- This is the body of a sealed lithium cell. It holds two wound cores and a carbonate electrolyte, and must stay leak-tight for life.
- Heights run from its underside. The lid's shoulder rests on the rim at 202.4 mm and is laser welded there. The lid's spigot, 171.6 x 69.9 mm with 2.15 mm corners, enters 1.5 mm with 0.05 mm of play a side.
- Contents need 199.9 mm of height below the spigot. A spacer of 168 x 66 x 1 mm lies on the floor. The filmed cores are 64.9 mm deep when dry; allow 171.1 x 68.8 mm for them swollen.
- The bay accepts 174.7 x 72.7 mm. Insulation takes 0.45 mm of that on each narrow face and 0.15 mm on each broad face.
- End plates press the broad faces with 3,000 N. In abuse, gas may reach 0.8 MPa.
- Output is 1,000,000 a year, in a works with presses and welders.

The can must stay tight for life, so I keep the lid's seam as the only one. Folded sheet would add a vertical seam and a base seam, about 690 mm more weld. Deep drawing avoids both, and 3003 is soft enough for it.

The outside is 173.3 x 71.6 mm. The last stages iron the walls to 0.8 mm, which gives the 171.7 x 70.0 mm mouth that the spigot needs. Drawing needs round edges: 3 mm at the corners and 2 mm at the foot. Inside, the foot radius is 1.2 mm. The spacer's edge stands 1.85 mm or more from the wall, so it lies flat.

The base keeps the blank's 1.0 mm, which is all that the contents leave. It is a weak spot: at 0.06 MPa its stress is already 0.5 x 0.06 x 70² / 1² = 147 MPa, about yield. The narrow walls, at 0.8 mm, yield sooner still. Both will bulge long before 0.8 MPa, and the seam must be tested in that state. Clamping needs a test too, because the can's edges carry much of the 3,000 N until the cores swell.

CAD program (CadQuery, mm):

```python
"""Can."""

import cadquery as cq

WIDTH, DEPTH, HEIGHT = 174.2, 71.9, 204.5
CORNER_R = 3
WRAP_T = 0.15
PATCH_T = 0.3
WALL, BASE_T, CAN_FOOT_R = 0.8, 1, 2  # the walls are ironed, the base keeps the blank's thickness
LID_T = 3
SPIGOT_H = 1.5
CAN_W, CAN_D = WIDTH - 6 * WRAP_T, DEPTH - 2 * WRAP_T  # three plies of wrap on each narrow face
LID_TOP = HEIGHT - PATCH_T - WRAP_T
LID_Z = LID_TOP - LID_T
CAN_H = LID_Z + SPIGOT_H - WRAP_T


def can_form(inset, low, high):
    """The solid that the can's outside (inset 0) or its inside (inset WALL) encloses."""
    return (
        cq.Workplane("XY", origin=(0, 0, low))
        .rect(CAN_W - 2 * inset, CAN_D - 2 * inset)
        .extrude(high - low)
        .edges("|Z")
        .fillet(CORNER_R - inset)
        .faces("<Z")
        .edges()
        .fillet(CAN_FOOT_R - inset)
    )


can = can_form(0, 0, CAN_H).cut(can_form(WALL, BASE_T, CAN_H))

result = can
```
